Twelve motor poles are joined magnetically at their feet by a flat ring, 7.5 mm deep, built from fifteen of this part. The flux runs in the ring's plane and alternates at 200 Hz.

Take the motor's axis as datum. Poles stand every 30° from 15° and pass right through. Each has a teardrop section: a 4.8 mm radius centred 40 mm out, a 7.38 mm radius centred 52.4 mm out, and straight flanks. They are glued in with 0.1 mm all round. The housing's seat is 133.2 mm across. Six M3 screws hold the ring on a 125 mm circle from 30°, and two 3 mm pins place it on a 112 mm circle at 0° and 180°. Two sensors, 3.4 mm thick, pass through at a radius of 55.5 mm, at 210° and 240°. The coils reach about 135 °C. 2,000 motors are built a year, with fifteen pieces in each. That makes 30,000 pieces a year.

Alternating flux in one plane is what thin electrical steel is for. At 30,000 a year a progressive die pays, so I stamp M400-50A, 0.5 mm thick and coated with bonding varnish, which joins the stack without rivets that would short the sheets.

The main trap is a closed window. Steel all the way round a pole would act as a shorted turn and carry a heavy current. The bore is therefore 76 mm, so it cuts through the narrow end of every window and leaves a rim with twelve spokes. The spokes are 10.9 mm wide at their narrow end and carry the flux from pole to pole.

Outside the windows the rim is 6.6 mm wide. All holes for screws, pins and sensors lie on the spokes' centre lines, where there is most steel. The outside is 133 mm, which leaves 0.1 mm all round in the housing. The pins' holes have the same play.

CAD program (build123d, mm):

```python
"""Lamination. A rim with twelve spokes: every window is open to the bore, so that no steel closes a turn round a tooth."""

import math
from build123d import *

TEETH = 12
TOOTH_X, TOOTH_L, TOOTH_R, TOOTH_ANGLE = 40, 12.4, 4.8, 12  # a wedge between two round ends
LAMINATION_T = 0.5
YOKE_OD = 133
YOKE_ID = 76
YOKE_PCD = 125
YOKE_SCREWS = 6
PIN_PCD = 112
PIN_D = 3
PTC_R = 55.5
PTC_ANGLES = (210, 240)
PTC_HOLE_D = 4
BOND = 0.1  # a glue line
CLEARANCE = {3: 3.4, 5: 5.5}  # ISO 273
SMALL = 3


def sin(angle):
    return math.sin(math.radians(angle))


def cos(angle):
    return math.cos(math.radians(angle))


def polar(radius, angle):
    return radius * cos(angle), radius * sin(angle)


def circle_of(diameter, count, start=0):
    return [polar(diameter / 2, start + 360 * k / count) for k in range(count)]


YOKE_HOLES = circle_of(YOKE_PCD, YOKE_SCREWS, 30)
PIN_HOLES = circle_of(PIN_PCD, 2)
TOOTH_ANGLES = [360 / TEETH * (k + 0.5) for k in range(TEETH)]
PTC_HOLES = [polar(PTC_R, angle) for angle in PTC_ANGLES]


def teardrop(radius):
    """The outline of a tooth or what lies round it; radius is that of the narrow end, at the origin."""
    wide = radius + TOOTH_L * sin(TOOTH_ANGLE)
    inner, outer = Vector(polar(radius, 90 + TOOTH_ANGLE)), Vector(TOOTH_L, 0) + polar(wide, 90 + TOOTH_ANGLE)
    with BuildSketch() as outline:
        with BuildLine():
            ThreePointArc(inner, (-radius, 0), (inner.X, -inner.Y))
            Line((inner.X, -inner.Y), (outer.X, -outer.Y))
            ThreePointArc((outer.X, -outer.Y), (TOOTH_L + wide, 0), outer)
            Line(outer, inner)
        make_face()
    return outline.sketch


with BuildPart() as lamination:
    with BuildSketch() as sheet:
        Circle(YOKE_OD / 2)
        Circle(YOKE_ID / 2, mode=Mode.SUBTRACT)
        with PolarLocations(TOOTH_X, TEETH, TOOTH_ANGLES[0]):
            add(teardrop(TOOTH_R + BOND), mode=Mode.SUBTRACT)
        fillet(sheet.vertices().filter_by(lambda v: math.hypot(v.X, v.Y) < YOKE_ID / 2 + BOND), 0.4)
        with Locations(*YOKE_HOLES):
            Circle(CLEARANCE[SMALL] / 2, mode=Mode.SUBTRACT)
        with Locations(*PIN_HOLES):
            Circle(PIN_D / 2 + BOND, mode=Mode.SUBTRACT)
        with Locations(*PTC_HOLES):
            Circle(PTC_HOLE_D / 2, mode=Mode.SUBTRACT)
    extrude(amount=LAMINATION_T)

result = lamination.part
```
